- Fixes the drive lever of a gripper's jaw to its shaft.
- Lever: steel plate 15 mm thick with a 42.4 mm hole, to be joined to the hub for good. It lies from 162.5 to 177.5 mm along the shaft, measured from the gripper's middle.
- The next hub on the shaft begins at 187. Towards the middle there is free room.
- Shaft: ground to 24.96 mm; key 8 × 7 mm, set 4 mm deep in the shaft.
- Torque: up to 266 N m, reversing with each sack.
- The hub must not creep along the shaft, and must come off for service.
- 300 a year, two in each gripper.

The key decides the length. At 12.5 mm radius, 266 N m is 21.3 kN on a flank 3 mm high. A hub of 80 mm, with 72 mm of straight key, bears 99 N/mm²; one of 50 mm would bear 169, with the load reversing at every sack.

The hub ends at 184.5, 2.5 mm short of its neighbour, and runs inward from there. It stands 7 mm out of the lever's outer face, so there is room for a fillet weld on both sides. S355 welds readily to steel plate.

The outside is 42 mm, which drops into the lever's hole with 0.4 mm of play. Over the keyway 5.2 mm of wall remains.

An M8 thread, 10 mm from the inner end and a quarter turn from the keyway, takes a set screw against creep. The hub is turned from bar and broached. Bore and thread are finished after welding, which would distort them.

CAD program (FreeCAD, mm):

```python
"""Jaw lever hub. z = 0 is its inner end, 104.5 mm from the gripper's middle, and z runs outward along the shaft."""

import FreeCAD as App
import Part
from FreeCAD import Vector

EDGE = 0.5  # chamfer on turned and cut edges
JAW_SHAFT_D = 25
JAW_KEYWAY = (8, 15.8)
JAW_HUB_D = 42
LEVER_HUB_LONG = 80
HUB_SCREW_AT = 10
HUB_SCREW_D, HUB_SCREW_DEPTH = 8, 10


def keyway(size, z0, z1):
    return Part.makeBox(size[0], size[1], z1 - z0, Vector(-size[0] / 2, 0, z0))


hub = Part.makeCylinder(JAW_HUB_D / 2, LEVER_HUB_LONG)
hub = hub.cut(Part.makeCylinder(JAW_SHAFT_D / 2, LEVER_HUB_LONG))
hub = hub.makeChamfer(EDGE, [e for e in hub.Edges if isinstance(e.Curve, Part.Circle)])

hub = hub.cut(keyway(JAW_KEYWAY, 0, LEVER_HUB_LONG))

# the screw hole's tool starts 1 mm outside the hub
screw_hole = Part.makeCylinder(
    HUB_SCREW_D / 2, HUB_SCREW_DEPTH + 1, Vector(-JAW_HUB_D / 2 - 1, 0, HUB_SCREW_AT), Vector(1, 0, 0)
)
hub = hub.cut(screw_hole)

result = hub
Part.show(result)
```
